- Upper half of a vibration mount: a 0.6 kg camera gimbal hangs from it on four silicone balls.
- Datum: the pan axis; x to the right, y to the rear.
- Balls: necks for 6 mm holes in a 1.5 mm panel, at (±52, ±30).
- Quick-release shoe on top: M2.5 screws and nuts at (±19, ±31.5).
- The pan motor's cup, 39 mm across, rises through the middle and sways with the gimbal.
- Safety hooks at x = ±38 stand at y = ±39 and reach in to y = ±30, above and below. They must stay 2 mm clear, yet catch this part if a ball fails.
- A controller box stands beside it from x = -65 outward.
- Open air, light rain.
- Quantity: 150 a year.

The balls' grooves settle the thickness at 1.5 mm. The load is small, 0.6 × 9.81 / 4 = 1.5 N a ball, so a flat 6061 plate is enough, laser-cut and anodised.

The outline is 118 x 74 mm. That leaves 4 mm of metal outside each ball's hole and ends 6 mm short of the controller box. The long edges lie at y = ±37: 2 mm from the hooks' upright faces, and 7 mm under their lips, so a dropped gimbal is caught.

The centre hole is 44 mm, which gives the 39 mm cup 2.5 mm all round to sway. Two 22 x 44 mm windows take out about 8 g and leave 8 mm of metal beside the centre hole and 7 mm at the ends.

The shoe's four holes are 2.9 mm, for through screws with nuts, because 1.5 mm of aluminium holds too little thread.

The part in CadQuery (millimetres):

```python
"""Upper plate."""

import cadquery as cq


def corners(x, y):
    return [(x, y), (-x, y), (-x, -y), (x, -y)]


CLEAR = {2: 2.4, 2.5: 2.9, 3: 3.4}
DAMPERS, DAMPER_HOLE = corners(52, 30), 6
FRAME_SIZE = (118, 74)
FRAME_T = 1.5
FRAME_WELL_D = 44
SHOE_SCREWS = corners(19, 31.5)

windows = (
    cq.Workplane("XY")
    .pushPoints([(-41, 0), (41, 0)])
    .rect(22, 44)
    .extrude(FRAME_T)
    .edges("|Z")
    .fillet(5)
)

plate = (
    cq.Workplane("XY")
    .rect(*FRAME_SIZE)
    .extrude(FRAME_T)
    .edges("|Z")
    .fillet(7)
    .cut(windows)
    .faces(">Z")
    .workplane(origin=(0, 0, FRAME_T))
    .pushPoints(DAMPERS)
    .hole(DAMPER_HOLE)
    .pushPoints([(0, 0)])
    .hole(FRAME_WELL_D)
    .pushPoints(SHOE_SCREWS)
    .hole(CLEAR[2.5])
)

result = plate
```
